- Lets an outside pump fill and empty a cooling unit's reservoir from the rear panel.
- Datum: x from the middle, y from the rear face, z from the underside, mm.
- Rear end: a boss neck, 12 outside and 8 bore, ends at (49, 33.5, 37) and points along +y.
- Reservoir: a tube 101.6 x 2 along x, axis at y 820, z 55. Liquid must be drawn below z 19, where its filter opening begins.
- In the way: a pipe 32 across at x 90, z 46.5, up to y 222; another 32 across, along x at y 350, z 46.5; a header 48.3 across at y 410, z 55; floor ribs up to z 15.5 at y 345, 497 and 715; a pump 86 across at x 52, z 55, y 510 to 690.
- 6 bar, water or glycol mix.
- 500 a year.

The route is the whole problem. Straight ahead from x 49 the tube would run into a pump, and above the floor only one low corridor is free: ribs reach z 15.5 and the underside of both pipes is at z 30.5.

A 12 x 1.5 mm tube of 316 fits that slot. With its axis at z 23 it has 1.5 mm below it over the ribs, 1.5 mm above it under the pipes and 1.9 mm under the header.

From the boss it drops by 14 mm at 20°, runs on, then swings out at 30° to x 103, which takes it past the pump. From there it is straight to the reservoir. All four bends share a 20 mm radius, so one bending tool makes them.

The end enters the shell at the same height and stops 30 mm short of its axis, inside the wall. The lower edge of its 9 mm bore is at z 18.5, so the level can be drawn down to just under the filter opening, with some air coming along at the end. About 0.13 l stays behind in the reservoir.

The part in FreeCAD (millimetres):

```python
"""Drain tube. Its origin is the middle of the rear end, at (49, 33.5, 37) from the brief's datum; the axes point the same way."""

from math import radians, sin, tan

import FreeCAD as App
import Part
from FreeCAD import Vector

Y = Vector(0, 1, 0)
SHEET_T = 1.5
SMALL_X = 49
DRAIN_Z = 37
PIPE_WALL = 1.5
TUBE_D = 12
TUBE_R = 20
HX_Y = 585
HX_PITCH = 470
COLD_Y = HX_Y + HX_PITCH / 2
G14 = dict(thread=(13.16, 1.337), core=11.8, d=22, body=18, depth=12, seal=18.4, neck=12, bore=8, length=32)  # G1/4
DRAIN_X, DRAIN_LOW, DRAIN_BENDS, DRAIN_SET_IN = 103, 23, [(70, 20), (150, 30)], 30  # bends: y, angle
DRAIN = (Vector(DRAIN_X, COLD_Y, DRAIN_LOW), -Y)


def branch(port, distance):
    return port[0] + port[1] * distance


def rounded_path(points, radius):
    """Wire through the points, with an arc of the given radius at each corner."""
    edges = []
    last = points[0]
    for before, corner, after in zip(points, points[1:], points[2:]):
        back = (before - corner).normalize()
        ahead = (after - corner).normalize()
        half = back.getAngle(ahead) / 2
        arc_start = corner + back * (radius / tan(half))
        arc_middle = corner + (back + ahead).normalize() * (radius / sin(half) - radius)
        arc_end = corner + ahead * (radius / tan(half))
        edges.append(Part.LineSegment(last, arc_start).toShape())
        edges.append(Part.Arc(arc_start, arc_middle, arc_end).toShape())
        last = arc_end
    edges.append(Part.LineSegment(last, points[-1]).toShape())
    return Part.Wire(edges)


def sweep_circle(path, radius):
    profile = Part.Wire(Part.makeCircle(radius, Vector(0, 0, 0), Y))
    return path.makePipeShell([profile], True, False)


(DROP_Y, DROP), (JOG_Y, JOG) = DRAIN_BENDS
DRAIN_PATH = [(SMALL_X, SHEET_T + G14["length"], DRAIN_Z), (SMALL_X, DROP_Y, DRAIN_Z), (SMALL_X, DROP_Y + (DRAIN_Z - DRAIN_LOW) / tan(radians(DROP)), DRAIN_LOW),
              (SMALL_X, JOG_Y, DRAIN_LOW), (DRAIN_X, JOG_Y + (DRAIN_X - SMALL_X) / tan(radians(JOG)), DRAIN_LOW), branch(DRAIN, DRAIN_SET_IN)]

start = Vector(DRAIN_PATH[0])
middle = rounded_path([Vector(p) - start for p in DRAIN_PATH], TUBE_R)

result = sweep_circle(middle, TUBE_D / 2).cut(sweep_circle(middle, TUBE_D / 2 - PIPE_WALL))
Part.show(result)
```
